The valves on our saw carrier sit under a folded 2 mm steel cover. Its end next to the saw arm is where cut branches of up to 10 kg drop and where hands grab. That end's top edge needs stiffening from outside; hoses run within.

Follow the cover's outer face, starting at its foot: 129 mm straight up, a 20° fold, 48 mm flat, a 32° fold, 55 mm flat, a 38° fold, then 172 mm of level top before it turns down at the back. All folds go the same way, with a 4 mm outside radius. The end edge is straight and square to these folds. Outdoors, painted with the cover. 200 a year.

I double the sheet where the branches land. The part is a 40 mm wide strip of the same 2 mm mild steel, lying on the cover along its end edge and welded to it. Even if the two layers only slide on each other, they bend half as much as one. Like metal also welds without burning through either sheet.

The strip starts 16 mm below the first fold, which gives the weld a piece of the upright front to hold. It then follows all three folds and ends where the level top does. The last downward fold at the back is left single, as nothing lands there.

Its inside radius is 4 mm, equal to the cover's outside radius, so it lies flat. Water still creeps between two touching sheets, where paint doesn't reach, so seam sealer closes the strip's edges between the welds before painting. The blank is a plain rectangle about 300 mm long, with three folds.

The model, in build123d:

```python
"""Cover band. It doubles the cover's top at the end next to the saw arm.

Drawn from the saw carrier's origin, z up: the cover's foot is at y = -250, z = 93, and its end edge at x = -374.
"""

import math
from build123d import *

CARRIER_T = 6
SHELF_Z = 87
SHELF_Y = -250
COVER_X = (-374, 45)
COVER_T = 2
COVER_BAND = 40
COVER_BAND_LAP = 16
COVER_LEGS = [(129, 20), (48, 32), (55, 38), (172, 90), (98, 0)]  # flat length, fold
RIGHT = (-1, 0, 0)
BACK = (0, 1, 0)


def sin(degrees):
    return math.sin(math.radians(degrees))


def tan(degrees):
    return math.tan(math.radians(degrees))


def anticlockwise(points):
    points = list(points)
    return points if sum(a[0] * b[1] - a[1] * b[0] for a, b in zip(points, points[1:] + points[:1])) >= 0 else points[::-1]


def closed(stations):
    """A wire of straights between stations: each is one point, or the three points of an arc."""
    edges = []
    for here, following in zip(stations, stations[1:] + stations[:1]):
        if len(here) == 3:
            edges.append(Edge.make_three_point_arc(*here))
        if (following[0] - here[-1]).length > 1e-6:
            edges.append(Edge.make_line(here[-1], following[0]))
    return Wire(edges)


def outline(plane, *corners):
    """A polygon; a corner is (u, v), or (u, v, radius) if it is rounded."""
    corners = anticlockwise(corners)
    points, stations = [Vector(c[0], c[1]) for c in corners], []
    for k, (corner, p) in enumerate(zip(corners, points)):
        r = corner[2] if len(corner) > 2 else 0
        a, b = (points[k - 1] - p).normalized(), (points[(k + 1) % len(points)] - p).normalized()
        half = a.get_angle(b) / 2
        stations.append([p + a * r / tan(half), p + (a + b).normalized() * (r / sin(half) - r), p + b * r / tan(half)] if r else [p])
    return plane * Face(closed(stations))


def rectangle(plane, u0, u1, v0, v1, r=0):
    return outline(plane, (u0, v0, r), (u1, v0, r), (u1, v1, r), (u0, v1, r))


def fold(plane, a, b, t, r, angle):
    """Folds the sheet on plane along its edge from a to b, and gives the plane of the flange, which lies to the left of that edge."""
    a, b = plane.from_local_coords(a), plane.from_local_coords(b)
    edge = Plane((a + b) / 2, x_dir=b - a, z_dir=plane.z_dir)
    rise, half = t + r if angle > 0 else -r, (b - a).length / 2
    revolve(rectangle(edge * Rot(90, 0, 0), -half, half, 0, t), Axis(edge.origin + edge.z_dir * rise, edge.x_dir * math.copysign(1, angle)), abs(angle))
    return Plane(edge * Pos(0, 0, rise) * Rot(angle, 0, 0) * Pos(0, 0, -rise))


foot, x0 = COVER_LEGS[0][0] - COVER_BAND_LAP, COVER_X[0]
face = Plane((x0 + COVER_BAND / 2, SHELF_Y - COVER_T, SHELF_Z + CARRIER_T + foot), x_dir=RIGHT, z_dir=BACK)
with BuildPart() as part:
    for length, angle in [(COVER_BAND_LAP, COVER_LEGS[0][1]), *COVER_LEGS[1:3], (COVER_LEGS[3][0], 0)]:
        extrude(rectangle(face, -COVER_BAND / 2, COVER_BAND / 2, 0, length), COVER_T)
        if angle:
            face = fold(face, (-COVER_BAND / 2, length), (COVER_BAND / 2, length), COVER_T, 2 + COVER_T, angle)

result = part.part
```
